Dirt and dripping water in a valve chamber must not run down the stem into the O-rings of a gate valve. This ring keeps them out. It lies in a recess in the top of a brass gland, 26 mm in diameter and 4 mm deep, round a 19.92 mm stainless stem that makes about 13 turns each way once a year and moves 0.25 mm along its axis. A rubber cap closes over the recess, level with its rim. There is no pressure on the ring, but it should add little to the effort at the wheel, and it has to stay put in the recess while the gland is slid over the stem. 5,000 valves a year use one each.

With no pressure to hold, one light lip is enough. EPDM stays elastic for years in the damp, and the ring is compression moulded on a tapered pin that forms its whole bore.

That bore is a cone: 22.52 mm at the bottom, clear of the stem, and 19.12 mm at the top, where the lip presses 0.4 mm into it all round. The narrow end faces up, toward the dirt. Only the upper half or so rubs, to keep the drag small, and it takes the wide foot to allow that. Rubber hardly compresses, and the recess round the stem has room for 877 mm³. The ring holds 808 mm³, which leaves 69 mm³ free round the stem at the foot. With 20.52 mm at the bottom it would hold 938 mm³, 61 mm³ more than the room, so it would rub over its whole height and bulge against the cap.

Outside, the ring is 26.4 mm at the foot, 0.4 mm more than the recess, and holds itself there by its own grip. It tapers slightly toward the top. Its 4 mm height fills the recess, so the cap above keeps it from lifting.

The model, in FreeCAD:

```python
"""Wiper."""

import FreeCAD as App
import Part
from FreeCAD import Vector

STEM_D = 20
PLAY = 0.08
WIPER_D = 26
WIPER_H = 4
GRIP = 0.4
FOOT_GAP = 1.3  # between stem and foot: room for the rubber that stem and recess push aside
SHAFT_D = STEM_D - PLAY


def turned(points):
    """A body of revolution from its (radius, height) corners."""
    corners = [Vector(r, 0, z) for r, z in points]
    profile = Part.Face(Part.makePolygon(corners + corners[:1]))
    return profile.revolve(Vector(0, 0, 0), Vector(0, 0, 1), 360)


inner, outer = SHAFT_D / 2, WIPER_D / 2 + GRIP / 2

result = turned([(inner + FOOT_GAP, 0), (outer, 0), (outer - 0.1, WIPER_H), (inner - GRIP, WIPER_H)])
Part.show(result)
```
